The front hand steers a plane by this handhold and presses down on it with up to 200 N. It sits on a flat seat 23 mm across, round a spigot 11 mm in diameter and 3 mm high that is tapped M6, and a DIN 964 M6 x 45 screw with an 11 mm countersunk head holds it down from above; the screw may reach 8 mm below the seat. A latch button, 9 mm across, stands 19.4 mm from the knob's axis, and its top rises from 5.5 to 9 mm above the seat when two fingers lift it, so they need room there. Production is 2,000 a year, for damp workshops.

Wood is warm in the hand and light. Rosewood is dense enough to bear the screw's head, and lacquer slows the damp. It is turned with the grain upright, so both the hand's 200 N and the screw's pull run along the fibres.

A height of 38.5 mm puts the end of the 45 mm screw 6.5 mm below the seat, which gives 9.5 mm of thread counting the spigot. The socket, 11.3 x 4.5 mm, clears the spigot, so the knob bears on the flat. The bore is 6.6 mm, with a 90 degree countersink of 12 mm for the head.

The foot is about 22.5 mm across, within the seat. Above it the knob narrows to about 16 mm, which leaves about 4 mm beside the latch button at rest and 5 mm when it is lifted, then swells to 33 mm to fill the palm.

The model, in FreeCAD:

```python
"""Knob."""

import math

import FreeCAD as App
import Part
from FreeCAD import Vector

SPIGOT_D, SPIGOT_H = 11, 3
KNOB_HEAD_D = 11
KNOB_HEAD_RIM = 0.5
KNOB_SEAT_D = KNOB_HEAD_D + 2 * KNOB_HEAD_RIM
KNOB_H, KNOB_BORE, SOCKET_D, SOCKET_H = 38.5, 6.6, SPIGOT_D + 0.3, SPIGOT_H + 1.5
KNOB = [(10.6, 0, 0), (12, 4.5, 7), (6, 12.5, 6), (18.6, 23.5, 12), (14, 37, 10.5), (6.2, KNOB_H, 0)]  # radius, height, corner


def outline(corners):
    """A face from corners (x, z, radius)."""
    points = [Vector(x, 0, z) for x, z, radius in corners]
    bends = []  # start, middle and end of the arc at each corner
    for i, (x, z, radius) in enumerate(corners):
        corner = points[i]
        back = (points[i - 1] - corner).normalize()
        ahead = (points[(i + 1) % len(points)] - corner).normalize()
        half = back.getAngle(ahead) / 2
        length = radius / math.tan(half)
        middle = (back + ahead).normalize() * (radius / math.sin(half) - radius)
        bends.append((corner + back * length, corner + middle, corner + ahead * length))

    edges = []
    for i, (start, middle, end) in enumerate(bends):
        if corners[i][2]:
            edges.append(Part.Arc(start, middle, end).toShape())
        edges.append(Part.LineSegment(end, bends[(i + 1) % len(bends)][0]).toShape())
    return Part.Face(Part.Wire(edges))


knob = outline([(0, 0, 0), *KNOB, (0, KNOB_H, 0)]).revolve(Vector(0, 0, 0), Vector(0, 0, 1), 360)

bore = Part.makeCylinder(KNOB_BORE / 2, KNOB_H + 2, Vector(0, 0, -1))
seat_h = KNOB_SEAT_D / 2  # 90 degree countersink
seat = Part.makeCone(0, KNOB_SEAT_D / 2, seat_h, Vector(0, 0, KNOB_H - seat_h))
socket = Part.makeCylinder(SOCKET_D / 2, SOCKET_H)
knob = knob.cut(seat).cut(bore).cut(socket)

result = knob
Part.show(result)
```
